- A sheet bracket on top of a crawler's drive needs a tie to the hinge block beside it, to steady its free area.
- Datum: the hinge axis. y runs from it toward the bracket, z away from the wall.
- Hinge block: a blind round hole, 8.1 mm across, along y at z = 0. It opens at y 13 and ends at y 7.5.
- Bracket: top face at z −4, with an M3 thread through its 3 mm plate at y 71, in line with the hole.
- Keep within y 80 and z 10.
- It carries no drive load, only handling knocks. It works outdoors in damp.
- Needed: 12 a year.

Bright round bar of 8 mm fits the hinge block's hole as it comes, and its underside then lies exactly on the bracket at z −4. So the stay is 303 stainless bar, faced at both ends to 68 mm, with one flat and one hole milled. It needs no coating outdoors.

The inner end enters the hole by 5 mm and stops 0.5 mm short of its bottom, so the screw position, not the hole's depth, sets where the stay sits.

At the other end a flat 10 mm long and 2 mm deep gives an M3 button head a level seat. The flat is 6.9 mm wide, against a 5.7 mm head, and leaves 6 mm of bar under it. The 3.4 mm hole lies 5 mm from the end. One screw holds the stay, because the blind hole already locates the far end.

The model, in FreeCAD:

```python
"""Stay A. Here z = 0 is the outer end, at the brief's y 76, and z runs toward the hinge; +X, the flat's side, is the brief's +z."""

import FreeCAD as App
import Part
from FreeCAD import Vector

LEAD = 0.4  # lead-in of seats and shaft ends
CLEAR = {2.5: 2.7, 3: 3.4, 4: 4.5, 5: 5.5, 6: 6.6}
STAY_D = 8
STAY_END = 76
STAY_SCREW_Y = 71
STAY_TIP = {1: 8, -1: 23}


def flat(height, start, end):
    return Part.makeBox(12 - height, 24, end - start, Vector(height, -12, start))


side = 1

part = Part.makeCylinder(STAY_D / 2, STAY_END - STAY_TIP[side])
part = part.makeChamfer(LEAD, [e for e in part.Edges if isinstance(e.Curve, Part.Circle)])
part = part.cut(flat(STAY_D / 2 - 2, 0, 2 * (STAY_END - STAY_SCREW_Y)))
part = part.cut(Part.makeCylinder(CLEAR[3] / 2, 2 * STAY_D, Vector(-STAY_D, 0, STAY_END - STAY_SCREW_Y), Vector(1, 0, 0)))

result = part
Part.show(result)
```
